- Carries the crank's torque down a hand coffee grinder to the burr, and hangs the burr at its set height.
- Datum: the top face of the upper bush, on which the shaft must hang. It goes in from above.
- Bushes: 8.0 mm bores, running 0.3 to 4.8 mm and 75.2 to 79.7 mm below. Play at most 0.1 mm.
- Crank: a 3.1 x 10.1 mm slot from 2.3 to 4.8 mm above. Under it a 45° conical hollow, 11 mm across at 0.8 mm above, needs a seat. It lifts off.
- Burr base: a 6.2 mm square socket, 14.1 mm long, lower end 115.8 mm below; it slides up 0.9 and down 1.25 mm.
- A DIN 7993 A8 snap ring must stop a washer whose underside is 94.2 mm below.
- M6 x 1 nut, 9 mm high, lower end 128.8 mm below.
- 4 N m jam, or 4 N m bending from the crank at 45° to its slot; 10 to 13 N spring pull downwards.
- Wet, 100,000 a year.

Everything except the crank's end must pass down through 8 mm bores, so the steps fall away from one collar near the top. That suits cold forming from 304 wire: tail and square are extruded, the head is upset, and thread and groove are rolled.

The journal is 7.94 mm, for 0.06 mm of play. An 11 mm collar hangs on the bush, and its 45° upper edge seats the crank's hollow.

Above it, a blade 10 mm wide and 3 mm thick is milled from the round head. It is the most stressed place: 4000 / (0.27 x 10 x 3²) = 165 MPa of shear in a jam. Bending gives 2830 / 15 + 2830 / 50 = 245 MPa. Annealed 304 would yield, so the blade relies on the hardening from heading and must be proved by test.

The 6 mm square, its corners left on the journal's diameter, sees about 90 MPa. It is 18.5 mm long, and leaves only the socket's last 0.6 mm empty at the lowest setting. The snap ring's groove is 7.2 mm across and 0.9 mm wide.

CAD program (CadQuery, mm):

```python
"""Shaft. From the top: blade for the crank, collar, journal, groove for the snap ring, square for the burr base, thread for the wing nut."""

import cadquery as cq
from math import radians, tan

SHEET = 0.4
BODY_Z = 74.5
PLAY = 0.2
FIT = 0.06
SEAT_Z = 9.5
COLUMN_TOP = 101.5
BUSH_HEAD_H = 6
BORE_D = 8  # of the bushes
SHANK_R = (BORE_D - FIT) / 2
COLLAR_R, COLLAR_H = 5.5, 0.8
BLADE_W = 10
BLADE_T = 3
TIP_H = 11.5
BLADE_FOOT = COLLAR_H + COLLAR_R - BLADE_W / 2
SQUARE, SQUARE_FROM, SQUARE_TO = 6, -116.5, -98  # the square that drives the burr base
THREAD_D, PITCH, SHAFT_END = 6, 1, -129  # ISO metric M6 x 1
SHAFT_HEAD = [(SHANK_R, 0, 0.2), (COLLAR_R, 0, 0.2), (COLLAR_R, COLLAR_H), (BLADE_W / 2, BLADE_FOOT), (BLADE_W / 2, TIP_H - 1, 0.5), (1.5, TIP_H, 6), (0, TIP_H)]
RING_H = 14
RING_FLARE = 25
THROAT_R = 13
THROAT_Z = 4.5
CONE_R = 15.5
CONE_H = 20
CONE_ANGLE = 30
CONE_RIM = 1.2
EXIT_R = THROAT_R + THROAT_Z * tan(radians(RING_FLARE))
FLANGE_T = 2.5
FLANGE_SUNK = 1.5
BARB_H = 2.5
BARB_Z = FLANGE_T - FLANGE_SUNK + CONE_H + PLAY / 2
CLICKS = 12
CLICK_H = 0.15
FINER = 9
GROOVE_D = 7.2
GROOVE_W = 0.9
CLIP_WIRE = 0.8
WASHER_DROP = 2  # from a medium grind until the snap ring stops the lower washer
CARRIER_Z = BODY_Z + SHEET
RING_Z = CARRIER_Z + SEAT_Z - RING_H
SHAFT_Z = CARRIER_Z + COLUMN_TOP + BUSH_HEAD_H
LIFT = (FINER + 0.5) * PITCH / CLICKS + CLICK_H  # the burrs touch half a click past the finest one
CONE_Z = RING_Z - CONE_RIM - (CONE_R - EXIT_R) / tan(radians(CONE_ANGLE)) - LIFT
BASE_Z = CONE_Z + FLANGE_SUNK - FLANGE_T
WASHER_Z = BASE_Z + BARB_Z + BARB_H
CLIP_Z = WASHER_Z - WASHER_DROP - CLIP_WIRE / 2


def profile(*corners):
    """An upright face through corners (r, z) or (r, z, fillet radius)."""
    points = [c[:2] for c in corners]
    sketch = cq.Sketch().polygon(points + points[:1])
    for r, z, radius in (c for c in corners if len(c) == 3):
        sketch = sketch.reset().vertices(cq.selectors.NearestToPointSelector((r, z, 0))).fillet(radius)
    return cq.Workplane("XZ").placeSketch(sketch.reset())


thread = THREAD_D / 2
shaft = profile(
    (0, SHAFT_END), (thread - 0.6, SHAFT_END), (thread, SHAFT_END + 0.6), (thread, SQUARE_FROM), (SHANK_R, SQUARE_FROM + 1), *SHAFT_HEAD
).revolve(360, (0, 0, 0), (0, 1, 0))

blade_sides = (
    cq.Workplane("XY", origin=(0, 0, BLADE_FOOT))
    .rarray(BLADE_T + COLLAR_R, 1, 2, 1)
    .rect(COLLAR_R, 2 * COLLAR_R)
    .extrude(TIP_H)
)
groove = (
    cq.Workplane("XY", origin=(0, 0, CLIP_Z - SHAFT_Z))
    .circle(COLLAR_R)
    .circle(GROOVE_D / 2)
    .extrude(GROOVE_W / 2, both=True)
)
square_sides = (
    cq.Workplane("XY", origin=(0, 0, SQUARE_FROM))
    .circle(COLLAR_R)
    .rect(SQUARE, SQUARE)
    .extrude(SQUARE_TO - SQUARE_FROM)
)

result = shaft.cut(blade_sides).cut(groove).cut(square_sides)
```
